- Closes the rear of a pool robot's hood, behind the top cover.
- Datum: robot's centre at floor level; x to the rear, y across, z up, in mm.
- Lies on the shell's dome, whose centre line falls from z 177 at x 86 to 163 at x 122, 142 at x 160 and 116 at x 190. The shell ends at x 212.
- Meets the top cover along an arc of R 189.7 about (-109, 0), flush with it at about z 195 out to y ±60.
- Held by three 4.2 screws from inside the shell; seats at (100, ±60, 170) and (162, 0, 133), each at the foot of a Ø9.6 well in the dome. No screw may show.
- The space under it floods. Trapped air would lift the tail.
- Hand pressure only; full sun and chlorinated water.
- 20,000 a year.

Sun and chlorine point to ASA, moulded with a 2.5 mm wall. The cover is an open hood that draws straight off its core.

Three Ø9 bosses reach down to the shell's seats and take the screws from inside, so the outer face stays whole. The underside follows the dome with a gap of 0.3 mm, which absorbs the scatter between two large mouldings. At the top cover the joint is about 0.6 mm wide in the middle.

Behind x 165 the shell falls steeply and the cover would run out to a feather edge. A flat land blunts the rim there.

Air gathers at the high front edge. Most of it leaves through four slots of about 15 × 3 mm close behind the joint, and the last of it through the joint's own gap. A panel of 72 × 146 mm is sunk 0.6 mm into the top, which leaves 1.9 mm of wall there.

The model, in build123d:

```python
"""Rear cover."""

import math
from bisect import bisect
from functools import cache
from build123d import *

CUT, KEEP = Mode.SUBTRACT, Mode.INTERSECT
SIDES = (1, -1)
DRAFT, FINE_DRAFT = 1, 0.6
SEAM = 0.3  # gap between mouldings that lie on each other
BIG_PILOT = 3.4
BIG_BOSS = 9
COVER_WALL = 2.5
HALF_LENGTH, HALF_WIDTH, CORNER_Z, SKIRT_LEAN = 212, 222, 40, 4
CORNER_R, NOSE_R, SHOULDER_R, DECK_FALL = 12, 5, 13, 13
SHELL_ROWS = [  # x, crown of the dome, half width of the dome, height of the deck, blend between the two
    (-212, 52, 182, 79, 2), (-196, 88, 182, 87, 2), (-180, 116, 184, 94, 3), (-160, 138, 186, 103, 5),
    (-122, 164, 187, 119, 10), (-86, 179, 190, 130, 16), (-45, 188, 194, 139, 20), (0, 190, 197, 142, 20),
    (45, 187, 201, 142, 20), (86, 177, 206, 137, 20), (122, 162, 211, 128, 18), (160, 141, 219, 117, 17),
    (190, 114, 220, 100, 13), (212, 76, 212, 77, 6)]
FLANK_ROWS = [(0, 0), (0.3, 0.2), (0.53, 1.2), (0.66, 4.5), (0.74, 10), (0.82, 20), (0.88, 31), (1, 59), (1.2, 115)]  # share of the dome's half width, fall
SHELL_XS = [-212, -211, -209.5, -207, -204, -200, -196, -192, -188, -184, -179, -174, -168, -161, -154, -147, -140, -132, -122, -110, -96,
            -80, -62, -43, -22, 0, 24, 48, 72, 96, 118, 138, 155, 170, 182, 192, 199, 204, 207, 209.5, 211, 212]
SHELL_YS = [0, 20, 40, 58, 74, 88, 100, 110, 120, 129, 138, 146, 153, 160, 166, 172, 178, 184, 190, 195, 199]
TOWER_Z = 106
RIM = [(-84, 0), (-76, 39), (-56, 69), (-31, 88), (5, 101), (45, 109), (82, 119), (116, 131), (150, 138), (181, 129), (198, 101), (202, 50), (203, 0)]
HUMP_ROWS = [  # x, height of the top, rise of the flank per mm, blend between the two
    (-95, 196, 0.66, 1), (-50, 199.5, 0.5, 1), (0, 201, 0.34, 1), (45, 200, 0.37, 1.5), (80, 195.5, 0.44, 3), (117, 187.5, 0.62, 5),
    (150, 178, 0.95, 8), (174, 168, 1.5, 10), (190, 159, 2.1, 11), (206, 147, 2.6, 11)]
HUMP_LIP, HUMP_CAMBER = 2.2, 1 / 1900
JOINT_X, JOINT_R = 81, 190  # the curved joint between the two covers
COVER_SEAT_Z = 189.5
REAR_SLOTS, REAR_SLOT_SLANT, REAR_PANEL = [(68, 89), (76, 92)], 22, (132, 72, 146)  # slots: x, y; sunk panel: x, length, width
REAR_SLOT_LENGTH, REAR_SLOT_WIDTH, REAR_PINHOLE = 15, 2.6, 11.5  # a small hole lies so far inboard of each slot's middle
REAR_SEATS = [(100, 60, 170), (100, -60, 170), (162, 0, 133)]
REAR_LAND, REAR_LAND_X = 2, 165


def tan(angle):
    return math.tan(math.radians(angle))


def both(points):
    """Places on the +Y side together with their mirror images."""
    return [(p[0], side * p[1], *p[2:]) for side in SIDES for p in points]


def whole(half):
    """A closed outline from its half on the +Y side."""
    return half + [(x, -y) for x, y in half[-2:0:-1]]


def level(z):
    return Plane.XY.offset(z)


class Boss(BasePartObject):
    """A round boss or core pin that stands on the workplane (hangs, if height is negative) and narrows by its draft.
    With a width under d it is oval: d along Y, and that width along X."""

    def __init__(self, d, height, draft=DRAFT, width=None, mode=Mode.ADD):
        plane = Plane((0, 0, 0), x_dir=(1, 0, 0), z_dir=(0, 0, height))
        if width and width < d:
            with BuildSketch(mode=Mode.PRIVATE) as section:
                SlotOverall(d, width, rotation=90)
            solid = Solid.extrude_taper(plane * section.face(), (0, 0, height), draft)
        else:
            solid = Solid.make_cone(d / 2, d / 2 - abs(height) * tan(draft), abs(height), plane) if draft else Solid.make_cylinder(d / 2, abs(height), plane)
        super().__init__(solid, mode=mode)


def fair(rows, column=1):
    """The fair curve (a natural spline) through one column of a table."""
    xs, ys, bend = [r[0] for r in rows], [r[column] for r in rows], [0] * len(rows)
    for _ in range(40):
        for i in range(1, len(xs) - 1):
            a, b = xs[i] - xs[i - 1], xs[i + 1] - xs[i]
            bend[i] = (6 * ((ys[i + 1] - ys[i]) / b - (ys[i] - ys[i - 1]) / a) - a * bend[i - 1] - b * bend[i + 1]) / (2 * (a + b))

    def value(x):
        i = min(max(bisect(xs, x) - 1, 0), len(xs) - 2)
        step = xs[i + 1] - xs[i]
        t = (x - xs[i]) / step
        return ys[i] * (1 - t) + ys[i + 1] * t - step * step * t * (1 - t) * (bend[i] * (2 - t) + bend[i + 1] * (1 + t)) / 6
    return value


def higher(a, b, blend):
    """The higher of two surfaces, filleted where they cross."""
    return (a + b + math.hypot(a - b, blend)) / 2


def lower(a, b, blend):
    return -higher(-a, -b, blend)


def sunk(sections, depth, axis):
    """Sections moved square into their surface by depth. The first and last stay flat across the axis."""
    rows = []
    for i, row in enumerate(sections):
        rows.append([])
        for j, point in enumerate(row):
            along = sum(((sections[k + 1][j] - sections[k][j]).normalized() for k in (i - 1, i) if 0 <= k < len(sections) - 1), Vector())
            across = row[min(j + 1, len(row) - 1)] - row[max(j - 1, 0)]
            rows[-1].append(point - along.cross(across).normalized() * depth)
    for i in (0, -1):
        middle = rows[i][len(rows[i]) // 2]
        rows[i] = [p + axis * (middle - p).dot(axis) for p in rows[i]]
    return rows


def vault(sections, depth, floor):
    """A solid lofted along X through open sections and closed down to a floor."""
    wires = []
    for row in sunk(sections, depth, Vector(1, 0, 0)):
        rim = [row[-1], Vector(row[-1].X, row[-1].Y, floor), Vector(row[0].X, row[0].Y, floor), row[0]]
        wires.append(Wire([Edge.make_spline(row, parameters=list(range(len(row)))), *map(Edge.make_line, rim, rim[1:])]))
    return Solid.make_loft(wires)


def grown(outline, amount):
    """A closed outline moved outward."""
    points = [Vector(*p) for p in outline]
    turn = math.copysign(1, sum(a.cross(b).Z for a, b in zip(points, points[1:] + points[:1])))
    ways = [((p - a).normalized() + (b - p).normalized()).normalized() for a, p, b in zip(points[-1:] + points, points, points[1:] + points[:1])]
    return [p + Vector(way.Y, -way.X) * turn * amount for p, way in zip(points, ways)]


def ring(outline, grow, z):
    """A smooth closed curve through an outline, in two halves."""
    points = [p + Vector(0, 0, z) for p in grown(outline, grow)]
    half = len(points) // 2
    ways = [(points[1] - points[-1]).normalized(), (points[half + 1] - points[half - 1]).normalized()]
    return Wire([Edge.make_spline(points[:half + 1], ways, scale=False), Edge.make_spline(points[half:] + points[:1], ways[::-1], scale=False)])


def column(outline, grow=0, draft=0, bottom=80, top=210):
    """A smooth outline raised into a prism; grow holds at its top, and it widens downward by the draft."""
    return Solid.make_loft([ring(outline, grow + (top - z) * tan(draft), z) for z in (bottom, top)], ruled=True)


dome_crown, dome_width, deck_height, deck_blend = (fair(SHELL_ROWS, k) for k in (1, 2, 3, 4))
dome_fall = fair(FLANK_ROWS)
hump_top, hump_rise, hump_blend = (fair(HUMP_ROWS, k) for k in (1, 2, 3))
RIM_OUTLINE = whole(RIM)


@cache
def rim_marks():
    rim = Edge.make_spline(grown(RIM_OUTLINE, 0), periodic=True)
    return [(*tuple(rim @ (k / 600))[:2], *tuple(rim % (k / 600))[:2]) for k in range(301)]


def inside_rim(x, y):
    """How far a place lies inside the rim of the grey covers."""
    px, py, tx, ty = min(rim_marks(), key=lambda mark: (mark[0] - x) ** 2 + (mark[1] - abs(y)) ** 2)
    return (x - px) * ty - (abs(y) - py) * tx


def dome_height(x, y):
    """Top of the shell: a dome that rises from an arched deck."""
    dome = dome_crown(x) - dome_fall(abs(y) / dome_width(x))
    return higher(dome, deck_height(x) - DECK_FALL * (y / HALF_LENGTH) ** 8, deck_blend(x)) - deck_blend(x) ** 2 / 200


@cache
def shell_sections():
    sections = []
    for x in SHELL_XS:
        def rounding(radius):
            return radius - math.sqrt(radius ** 2 - (0.97 * max(abs(x) - HALF_LENGTH + radius, 0)) ** 2)

        def top(y):
            return Vector(x, y, dome_height(x, y) - rounding(NOSE_R))

        def skirt(z):
            return Vector(x, HALF_WIDTH - rounding(CORNER_R) - (z - CORNER_Z) * tan(SKIRT_LEAN), z)

        corner = skirt(top(HALF_LENGTH).Z)
        start, end = top(corner.Y - SHOULDER_R), skirt(corner.Z - SHOULDER_R)
        half = [top(y * start.Y / (SHELL_YS[-1] + 4)) for y in SHELL_YS]
        half += [start * (1 - t) ** 2 + top(corner.Y) * 2 * t * (1 - t) + end * t * t for t in (0, 0.25, 0.5, 0.75, 1)]
        half += [skirt(end.Z + (25 - end.Z) * t) for t in (0.06, 0.16, 0.32, 0.52, 0.75, 1)]
        sections.append([Vector(p.X, -p.Y, p.Z) for p in half[:0:-1]] + half)
    return sections


@cache
def skin(depth=0):
    """The body of the shell, up to a depth under its outer face."""
    return vault(shell_sections(), depth, 15 - depth)


@cache
def hump_sections():
    def height(x, y):
        return lower(hump_top(x) - HUMP_CAMBER * y * y, dome_height(x, y) + HUMP_LIP + hump_rise(x) * inside_rim(x, y), hump_blend(x))
    xs = [*range(-92, -20, 6), *range(-20, 160, 10), *range(160, 211, 5)]
    ys = [*range(0, 40, 10), *range(40, 149, 6)]
    return [[Vector(x, y, height(x, y)) for y in [-v for v in ys[:0:-1]] + ys] for x in xs]


@cache
def hump(depth=0):
    """The body of the two grey covers, up to a depth under their outer face."""
    return vault(hump_sections(), depth, -100 - depth)


@cache
def cover_blank():
    with BuildPart() as blank:
        add(column(RIM_OUTLINE, bottom=60))
        add(hump(), mode=KEEP)
    return blank.part


@cache
def rear_cover_outside():
    x, length, width = REAR_PANEL
    with BuildPart() as outside:
        add(cover_blank())
        with BuildPart(mode=CUT):  # sunk panel
            with BuildSketch(level(TOWER_Z)):
                with Locations((x, 0)):
                    RectangleRounded(length, width, 8)
            extrude(amount=100)
            add(hump(0.6), mode=CUT)
        with BuildPart(mode=CUT):
            with Locations((JOINT_X - JOINT_R, 0, 215)):
                Boss(2 * JOINT_R + 1, -160, FINE_DRAFT)
        with BuildSketch(level(COVER_SEAT_Z - 9)):  # vents
            for x, y in both(REAR_SLOTS):
                with Locations(Location((x, y), math.copysign(90 - REAR_SLOT_SLANT, -y))):
                    SlotOverall(REAR_SLOT_LENGTH, REAR_SLOT_WIDTH)
                    with Locations((REAR_PINHOLE, 0)):
                        Circle(1)
        extrude(amount=20, taper=-DRAFT, mode=CUT)
    return outside.part


@cache
def rear_cover_inside():
    with BuildPart() as inside:
        add(hump(COVER_WALL))
        add(skin(-SEAM))
        with BuildSketch(Plane.YZ.offset(REAR_LAND_X)):  # a land blunts the rim where the shell falls steeply
            with BuildLine():
                rim = [(x, y) for x, y, *_ in rim_marks()[::-6] if x > REAR_LAND_X + 20]
                half = [(abs(y), dome_height(x, y) + REAR_LAND * (1 - 2 * (y / rim[-1][1]) ** 8)) for x, y in rim]
                Spline([(-y, z) for y, z in half[:0:-1]] + half)
                Polyline(half[-1], (half[-1][0], 0), (-half[-1][0], 0), (-half[-1][0], half[-1][1]))
            make_face()
        extrude(amount=HALF_LENGTH - REAR_LAND_X + 10, dir=(1, 0, 0))
        with BuildPart(mode=CUT):  # screw bosses
            with Locations(REAR_SEATS):
                Boss(BIG_BOSS, 45, -FINE_DRAFT)
                Boss(BIG_PILOT, 45, FINE_DRAFT, mode=CUT)
    return inside.part


outside = rear_cover_outside()
inside = rear_cover_inside()

with BuildPart() as moulding:
    add(outside)
    add(inside, mode=CUT)

result = moulding.part
```
